Design the left rear skin of a service robot's torso. Datum: robot centre on the floor, x rearward, left is −y.

It meets the base at z 122.5 (186 mm radius), the front panel at x −32 (y about −150), the right skin at y 0, and a shoulder dome at z 458 (141 mm radius about x 7). A tongue on the base, 182.5 mm radius, stands inside the rear 40° up to z 128.

Fixings: M3 insert facing rearward at (181, −20, 134); M4 threads in a plate whose top is at z 448, at (112, −49) and (56, −105).

It carries a main switch at y −50, z 388 and a push button at y −50, z 272, both 22 mm panel types with 29 mm heads 11 mm high, which must not be knocked. A 40 mm fan sits at y −45, z 321 and needs an inlet lower down. A scanner at x 109, z 204 looks out about 60° to this side of straight back.

Dry rooms, hand loads, 30 a year. Stay within 200 mm of the centre.

A double-curved skin with wells, bosses and slots would need a costly mould with side actions. For 30 a year it is printed upright in PA12 and painted. The wall is 3 mm.

The base's tongue centres the lower edge, so one countersunk M3 at the back is enough there. Two ears, 4 mm thick, rest on the top plate and take M4 screws from above. The shoulder dome then hides them.

Switch and button sit in wells of 44 and 34 mm, deep enough that both heads end about level with the surface or below it. Each well has a 3 mm floor with a 22.4 mm hole for the barrel and its ring nut.

The fan hangs on two 7 mm bosses at opposite corners, with 2.4 mm holes for tapping screws. Four slots of 34 × 3.5 mm let air out behind it, and four more at z 232 let air in. But the fan's face stands 5 to 20 mm inside the skin. Left open all round, that gap would be some 2100 mm² against the slots' 465 mm², and much of the air would turn back into the torso. So a square collar runs round the slots, from the skin to the fan's face at x 160. It is 42 mm outside with a 2 mm wall: its 38 mm inside leaves the fan's 38 mm bore and the blades clear, and the wall still laps the edge of the frame by 1 mm.

The scanner's slit is 10 mm high and runs from the centre seam to y −95. From x 109 that opens nearly 60° to this side.

The part in build123d (millimetres):

```python
"""Left side shell."""

import functools
import math
from collections import namedtuple
from build123d import *

SHELL = 3  # wall
LEDGE = 124
HEM, HEM_X = 1.5, -59  # height of the upright land that ends the flare at the base, since the printer forms no feather edge; x of the torso's front there, which the seam cuts off
SILL = 458  # the shoulder shells part from the torso here, to fit the printer
SEAM_X = -32  # the front panel parts from the side shells here
RIM_R = 177
WALL_X = -48
TORSO_EDGE = 7
SIDE_FULLNESS = 10
DOME_X, DOME_R = 7, 141
TORSO = [  # height, front at the centre, front at the edges, half width, radius of the back, its centre
    (LEDGE, -58, -58, 186, 186, 0),
    (127, -56, -56, 178, 186, 0),
    (131, -53, -53, 168, 187, 0),
    (138, -50, -50, 159, 188, 0),
    (150, WALL_X, WALL_X, 153, 189, 0),
    (170, WALL_X, WALL_X, 150, 190, 0),
    (223, WALL_X, WALL_X, 150, 190, 0),
    (293, WALL_X, WALL_X, 150, 185, 1),
    (348, -51, WALL_X, 150, 177, 2),
    (388, -60, WALL_X, 149, 168, 4),
    (413, -76, WALL_X, 148, 160, 5),
    (430, -98, WALL_X, 147, 154, 6),
    (440, -116, -49, 145, 149, DOME_X),
    (449, -128, -50, 143, 145, DOME_X),
    (SILL, DOME_X - DOME_R, -50, DOME_R, DOME_R, DOME_X),
    (478, -140, -51, 134, 134, DOME_X),
]
WELLS, WELL_D, BUTTON_D = [(147, 50, 388), (167, 50, 272)], (44, 34), 22  # wells in the back for 22 mm panel buttons
FAN_AT = (160, 45, 321)
COLLAR, COLLAR_WALL = 42, 2  # a square collar leads the fan's air to the slots, and clears its 38 mm bore: outside, wall
FAN_PITCH = 32
VENT_ROWS, VENT_PITCH, VENT_W, VENT_L, INLET_Z = 4, 7, 3.5, 34, 232
SCAN_Z, SCAN_H, SCAN_HALF = 204, 10, 95  # the scanner's slit in the back
TAB_AT = (181, 20, 134)
EAR_CIRCLE, EAR_AT, EAR_T = 116, (25, 65), 4  # side shell to top plate
STEEL = 5
UPRIGHT_TOP = 443
TOP_R = 125
CLEAR = {2.5: 2.9, 3: 3.4, 4: 4.5, 5: 5.5, 6: 6.6}
SINK = 2.24
DRILL_POINT = 118
DOWN = (0, 0, -1)
FORE = (-1, 0, 0)
AFT = (1, 0, 0)
STANDING = (Align.CENTER, Align.CENTER, Align.MIN)
BASE_TOP = LEDGE - HEM
TOP_Z = UPRIGHT_TOP + STEEL
Bore = namedtuple("Bore", "at along d depth tap thread sink counter ream blind", defaults=(0, 0, 0, None, False, False))


def clearance(at, along, size, depth, sunk=False, counter=None):
    return Bore(at, along, CLEAR[size], depth, sink=SINK * size * sunk, counter=counter)


def polar(r, angle, *z):
    return (r * math.cos(math.radians(angle)), r * math.sin(math.radians(angle)), *z)


def drill(holes):
    """Takes the holes out of the part that is being built."""
    tools = []
    for h in holes:
        if h.tap:
            side = [(h.tap / 2, -1), (h.tap / 2, h.thread)] + [(h.d / 2, h.thread), (h.d / 2, h.depth)] * h.blind
        elif h.sink:
            side = [(h.sink / 2, -1), (h.sink / 2, 0), (h.d / 2, (h.sink - h.d) / 2), (h.d / 2, h.depth)]
        elif h.counter:
            side = [(h.counter[0] / 2, -1), (h.counter[0] / 2, h.counter[1]), (h.d / 2, h.counter[1]), (h.d / 2, h.depth)]
        else:
            side = [(h.d / 2, -1), (h.d / 2, h.depth)]
        tip = h.depth + h.blind * h.d / 2 / math.tan(math.radians(DRILL_POINT / 2))
        outline = Wire.make_polygon([(r, 0, z) for r, z in [(0, -1), *side, (0, tip)]])
        tools.append(Plane(h.at, z_dir=h.along) * Solid.revolve(Face(outline), 360, Axis.Z))
    add(tools, mode=Mode.SUBTRACT)


def even(rows, count):
    """Rows at even steps, on curves that pass through the given ones and never overshoot them."""
    steps = [math.hypot(b[0] - a[0], 2 * max(abs(v - u) for u, v in zip(a[1:], b[1:]))) for a, b in zip(rows, rows[1:])]
    rates = [[(v - u) / h for u, v in zip(a, b)] for a, b, h in zip(rows, rows[1:], steps)]
    slopes = [rates[0], *([2 * p * q / (p + q) if p * q > 0 else 0 for p, q in zip(a, b)] for a, b in zip(rates, rates[1:])), rates[-1]]
    out = []
    for i in range(count):
        s, k = i * sum(steps) / (count - 1), 0
        while k < len(steps) - 1 and s > steps[k]:
            s, k = s - steps[k], k + 1
        t, h = s / steps[k], steps[k]
        out.append([(1 + 2 * t) * (1 - t) ** 2 * a + t * (1 - t) ** 2 * h * p + t * t * (3 - 2 * t) * b + t * t * (t - 1) * h * q for a, b, p, q in zip(rows[k], rows[k + 1], slopes[k], slopes[k + 1])])
    return out


def torso_section(z, front, edge, half, radius, centre):
    """A level outline: a round back with flattened sides, closed by the bowed front wall."""

    def side(turn):
        r = (radius**-SIDE_FULLNESS + (half**-SIDE_FULLNESS - radius**-SIDE_FULLNESS) * math.sin(turn) ** SIDE_FULLNESS) ** (-1 / SIDE_FULLNESS)
        return Vector(centre + r * math.cos(turn), r * math.sin(turn), z)

    def turn_at(x):
        turn = math.pi / 2
        for _ in range(20):
            turn += (side(turn).X - x) / radius
        return turn

    end, width = turn_at(edge + TORSO_EDGE), side(turn_at(edge)).Y
    bow = 2 * (edge - front) / (width**2 + (edge - front) ** 2)
    reach = width - TORSO_EDGE * math.sqrt(1 - (bow * width) ** 2)
    wall = [Vector(front + bow * y * y / (1 + math.sqrt(1 - (bow * y) ** 2)), y, z) for y in (reach * math.sin(k * math.pi / 18) / math.sin(math.pi / 3) for k in range(6, -7, -1))]
    back = Edge.make_spline([side(end * k / 8) for k in range(-8, 9)], parameters=list(range(17)))
    face = Edge.make_spline(wall, parameters=list(range(13)))
    corners = [Edge.make_bezier(a @ 1, a @ 1 + a % 1 * TORSO_EDGE * 0.6, b @ 0 - b % 0 * TORSO_EDGE * 0.6, b @ 0) for a, b in ((back, face), (face, back))]
    return Wire([back, corners[0], face, corners[1]])


@functools.cache
def torso_body(wall=0, top=SILL):
    """The torso between ledge and sill; with a wall, the room inside it."""
    rows = even(TORSO, 36)
    if wall:
        near = [(rows[max(k - 1, 0)], rows[min(k + 1, len(rows) - 1)]) for k in range(len(rows))]
        rows = [[r[0], *(r[i] + way * wall * math.hypot(1, (b[i] - a[i]) / (b[0] - a[0])) for i, way in ((1, 1), (2, 1), (3, -1), (4, -1))), r[5]] for r, (a, b) in zip(rows, near)]
        rows[0][0] = LEDGE - 0.2
    return Solid.make_loft([torso_section(*r) for r in rows]).split(Plane.XY.offset(top + wall), Keep.BOTTOM)


@functools.cache
def torso_wall():
    with BuildPart() as wall:
        add(torso_body())
        add(torso_body(SHELL), mode=Mode.SUBTRACT)
        opening = Face(wall.faces().filter_by(GeomType.PLANE).sort_by(Axis.Z)[0].inner_wires()[0])
        loft([Face(torso_section(BASE_TOP, HEM_X, HEM_X, *TORSO[0][3:])), Face(torso_section(*TORSO[0]))], ruled=True)
        extrude(opening, HEM, dir=DOWN, mode=Mode.SUBTRACT)
    return wall.part


EAR_HOLES = [clearance(tuple(Vector(polar(EAR_CIRCLE, a, TOP_Z + EAR_T)) + (DOME_X, 0, 0)), DOWN, 4, EAR_T) for a in EAR_AT]
TAB_HOLE = clearance((TAB_AT[0] + 4.5, *TAB_AT[1:]), FORE, 3, 4.5, sunk=True)
FAN_HOLES = [Bore((FAN_AT[0], FAN_AT[1] + k * FAN_PITCH / 2, FAN_AT[2] - k * FAN_PITCH / 2), AFT, 2.4, 7) for k in (-1, 1)]


@functools.cache
def make_right_side_shell():
    wells, back = [(Plane(at, z_dir=AFT), d) for at, d in zip(WELLS, WELL_D)], Plane.YZ.offset(TOP_R)
    with BuildPart(mode=Mode.PRIVATE) as inside:
        with Locations((DOME_X, 0, TOP_Z)), Locations(*[Rot(0, 0, a) * Pos(EAR_CIRCLE - 8, 0) for a in EAR_AT]):
            Box(50, 16, EAR_T, align=(Align.MIN, Align.CENTER, Align.MIN))
        for well, d in wells:
            with Locations(well.offset(-SHELL)):
                Cylinder(d / 2 + SHELL, 40, align=STANDING)
        with BuildSketch(Plane.YZ.offset(FAN_AT[0])):
            with Locations(FAN_AT[1:]):
                Rectangle(COLLAR, COLLAR)
                Rectangle(COLLAR - 2 * COLLAR_WALL, COLLAR - 2 * COLLAR_WALL, mode=Mode.SUBTRACT)
        extrude(amount=30)
        with Locations(*[Plane(h.at, z_dir=AFT) for h in FAN_HOLES]):
            Cylinder(3.5, 30, align=STANDING)
        with Locations(TAB_AT):
            Box(10, 10, 10, align=(Align.MIN, Align.CENTER, Align.CENTER))
        add(torso_body(SHELL / 2), mode=Mode.INTERSECT)
    with BuildPart() as shell:
        add(torso_wall())
        with Locations((SEAM_X, 0, 0)):
            Box(2 * RIM_R, 2 * RIM_R, 2 * SILL, align=Align.MIN, mode=Mode.INTERSECT)
        add(inside.part)
        with BuildSketch(back):
            with Locations((FAN_AT[1], FAN_AT[2]), (FAN_AT[1], INLET_Z)), GridLocations(0, VENT_PITCH, 1, VENT_ROWS):
                SlotOverall(VENT_L, VENT_W)
            with Locations((0, SCAN_Z)):
                SlotOverall(2 * SCAN_HALF, SCAN_H)
        extrude(amount=TOP_R, mode=Mode.SUBTRACT)
        drill(EAR_HOLES + FAN_HOLES + [TAB_HOLE] + [Bore(at, FORE, BUTTON_D + 0.4, SHELL + 1) for at in WELLS])
        for well, d in wells:
            with Locations(well):
                Cylinder(d / 2, 50, align=STANDING, mode=Mode.SUBTRACT)
        with Locations(Plane(TAB_HOLE.at, z_dir=AFT)):
            Cylinder(TAB_HOLE.sink / 2, 5, align=STANDING, mode=Mode.SUBTRACT)
    return shell.part


shape = make_right_side_shell()

with BuildPart() as other:
    mirror(shape, about=Plane.XZ)

result = other.part
```
